In an 8-channel pipette this bar carries eight 1.05 mm pistons in a row at 9 mm pitch and moves them alike through 15 mm, guided by a central brass bush, 5 mm across with a 5.5 mm flange below, that is fixed in it. Taking the plane under the piston heads as zero, two flat spring clips must lie at +0.55 mm, with screw holes 9 and 27 mm either side of the centre and 2 mm behind the row; at the lowest position a deck lies at -6.3 mm and 3.3 mm sleeves round the pistons rise to -4.1 mm, and at the highest an ejector yoke lies at +2.7 mm. Guide ribs stand 4.7 mm in front of the row and 6.7 mm behind it, springs stand 34.2 mm either side of the centre, each seal drags with an estimated 0.7 N at most, the motor can push 15 N, and 6,000 bars are needed a year.

All eight pistons must move alike, so the bar has to be stiff out to the last one, 31.5 mm from the bush. A flat web of 11 × 2.5 mm has a second moment of 11 × 2.5³ / 12 = 14 mm⁴. Two 1.3 mm skirts along its edges raise that to about 85 mm⁴. They reach 3.5 mm down, 0.3 mm short of the deck at the lowest position, and the open channel between them clears the rising sleeves.

The piston holes are 1.35 mm, so each piston can centre itself in its own seal. The bush hole is 4.94 mm, for a press fit. Raised pads set the clips 0.55 mm up, and bosses under the web give the screws depth. The bar reaches 6.5 mm behind the row but only 4.5 mm in front, because the clips are rooted behind. At 67 mm long it passes the springs with 0.7 mm to spare.

It is injection moulded in PEI, which is stiff, shrinks little and creeps little round the pressed bush.

The part in CadQuery (millimetres):

```python
"""Piston bar. A channel with eight piston holes, and pads and bosses for the clips

Z = 0 is the web's underside, 2.5 below the plane under the piston heads; +Y points behind the row.
"""

import math
import cadquery as cq

DRAFT = 0.6
SLOPE = math.tan(math.radians(DRAFT))
PITCH, CHANNELS = 9, 8
ROW = [PITCH * (i - (CHANNELS - 1) / 2) for i in range(CHANNELS)]
PISTON_D = 1.05
BUSH_D = 5
BAR_WEB = 2.5
BAR_L = 67
BAR_FRONT = 4.5
BAR_REAR = 6.5
CLIP_PAD = 0.55
CLIP_SPINE = 1.5
CLIP_SCREW = 2
CLIP_SCREWS = [PITCH * k for k in (-3, -1, 1, 3)]


def post(d, z0, z1):
    """A round post or core pin, d across at z0, that narrows by the draft toward z1."""
    h = abs(z1 - z0)
    return cq.Solid.makeCone(
        d / 2, d / 2 - h * SLOPE, h, cq.Vector(0, 0, z0), cq.Vector(0, 0, z1 - z0)
    )


def posts(d, z0, z1):
    """A post at each clip screw."""
    return (
        cq.Workplane("XY")
        .pushPoints([(x, CLIP_SCREW) for x in CLIP_SCREWS])
        .eachpoint(lambda loc: post(d, z0, z1).moved(loc))
    )


def rib(x, y, z0, z1, draft=DRAFT):
    """A block that narrows by the draft from z0 toward z1."""
    plane = cq.Plane(
        origin=(sum(x) / 2, sum(y) / 2, z0), xDir=(1, 0, 0), normal=(0, 0, math.copysign(1, z1 - z0))
    )
    return cq.Workplane(plane).rect(x[1] - x[0], y[1] - y[0]).extrude(abs(z1 - z0), taper=draft)


half, skirt = BAR_L / 2, 3.5

spine = cq.Workplane("XY", origin=(0, BAR_REAR - CLIP_SPINE, BAR_WEB)).box(
    BAR_L - 0.4, CLIP_SPINE - 0.2, CLIP_PAD, centered=(True, False, False)
)
pads = (
    cq.Workplane("XY", origin=(0, 0, BAR_WEB))
    .pushPoints([(x, CLIP_SCREW - 2) for x in CLIP_SCREWS])
    .box(4, BAR_REAR - CLIP_SCREW + 1, CLIP_PAD, centered=(True, False, False))
)
piston_holes = (
    cq.Workplane("XY")
    .pushPoints([(x, 0) for x in ROW])
    .circle(PISTON_D / 2 + 0.15)
    .extrude(BAR_WEB)
)
bush_hole = cq.Workplane("XY").circle(BUSH_D / 2 - 0.03).extrude(BAR_WEB)

result = (
    rib((-half, half), (-BAR_FRONT, BAR_REAR), 0, BAR_WEB)
    .union(rib((-half, half), (-BAR_FRONT, BAR_REAR), 0, -skirt))
    .cut(rib((-BAR_L, BAR_L), (1.3 - BAR_FRONT, BAR_REAR - 1.3), -skirt, 0))
    .union(spine)
    .union(pads)
    .union(posts(4, 0, -skirt))
    .cut(posts(1.4, BAR_WEB + 1, -2.4))
    .cut(piston_holes)
    .cut(bush_hole)
)
```
